- Keeps a fan's hard corner off the metal fins, and off the wire clip on its other face, so that less vibration passes.
- Measured from the centre of the corner's fixing hole, on the frame's face: the frame's two outer edges lie 7.25 away, the fan's axis 52.5 away in both directions. With its pads the fan may be 120 square.
- The flange is about 4.7 thick near the hole and may be recessed or drilled to suit, outside 65 from the fan's axis. Behind it, 7.8 is free before the opposite pad's half begins.
- A 1.2 mm wire comes out of the 4.4 hole, bends at 2.4 radius and crosses the face to the side, pressing with 5 to 9 N.
- Warm air, years of steady pressure. Pushed on by hand, no glue.
- 320,000 a year.

Years of pressure in warm air suit silicone, compression moulded. One shape serves every corner.

The face is 2.2 thick: 1.2 sunk into the frame, so that it can't slide, and 1 proud to hold the frame off the fins. A skirt 1.2 thick wraps the corner 5.2 deep and brings the fan to 120. The legs are 27 long, and an arc of radius 66 keeps the pad clear of the air ring.

Two pegs of 3 pass through the flange, 8.2 from the hole along each edge. Their barbs of 3.6 hold behind it, yet are soft enough to strip from the mould. Soft pegs buckle when pushed, so each has a thin tail of 2.2 that goes through first and pulls the barb in. The tail ends about 6 behind the flange, clear of the opposite pad's.

A counterbore of 7.6 round the hole clears the wire's bend.

The model, in CadQuery:

```python
"""Corner pad."""

import math
import cadquery as cq

FAN = 120
FAN_HOLES = 105
FAN_HOLE = 4.4
FLANGE = 4.4
DRAFT = 1
FLARE_R = 64.5
PAD_PROUD, PAD_SUNK, PAD_SKIRT, PAD_DEEP, PAD_LEG, PAD_ARC = 1, 1.2, 1.2, 5.2, 27, 66
PAD_BORE, PEG_D, PEG_HEAD, PEG_H = 7.6, 3, 3.6, 1.5
TAIL_D, TAIL_H = 2.2, 6  # a peg's tail comes through the flange first, and the barb is pulled in by it
PEGS = [(0, -8.2), (-8.2, 0)]  # from the hole


def slope(height, degrees=DRAFT):
    return height * math.tan(math.radians(degrees))


def pad_shell():
    """Face and skirt of a corner pad, about the fan's hole; z = 0 is the frame's face."""
    centre, corner = -FAN_HOLES / 2, (FAN - FAN_HOLES) / 2
    height = PAD_PROUD + PAD_DEEP
    base = cq.Workplane("XY", origin=(centre, centre, -PAD_PROUD))
    outside = base.rect(FAN, FAN).extrude(height).edges("|Z").fillet(corner)
    inside = (
        cq.Workplane("XY", origin=(centre, centre, PAD_SUNK))
        .rect(FAN - 2 * PAD_SKIRT, FAN - 2 * PAD_SKIRT)
        .extrude(PAD_DEEP)
        .edges("|Z")
        .fillet(corner - PAD_SKIRT)
    )
    opening = (
        cq.Workplane("XY", origin=(centre, centre, -PAD_PROUD))
        .circle(PAD_ARC)
        .extrude(height)
    )
    legs = (
        cq.Workplane("XY", origin=(corner, corner, -PAD_PROUD))
        .rect(2 * PAD_LEG, 2 * PAD_LEG)
        .extrude(height)
    )
    return outside.intersect(legs).cut(opening).cut(inside)


barb = FLANGE + slope(FAN / math.sqrt(2) - FLARE_R)
pad = (
    pad_shell()
    .faces("<Z")
    .edges()
    .chamfer(0.4)
    .faces("<Z")
    .workplane(origin=(0, 0, 0))
    .cboreHole(FAN_HOLE, PAD_BORE, PAD_PROUD)
)

# barbed pegs snap through the flange
peg = (
    cq.Workplane("XZ")
    .polyline(
        [
            (0, 0),
            (PEG_D / 2, 0),
            (PEG_D / 2, barb),
            (PEG_HEAD / 2, barb),
            (TAIL_D / 2, barb + PEG_H),
            (TAIL_D / 2, barb + TAIL_H),
            (0, barb + TAIL_H),
        ]
    )
    .close()
    .revolve(360, (0, 0, 0), (0, 1, 0))
)
for x, y in PEGS:
    pad = pad.union(peg.translate((x, y, 0)))

result = pad
```
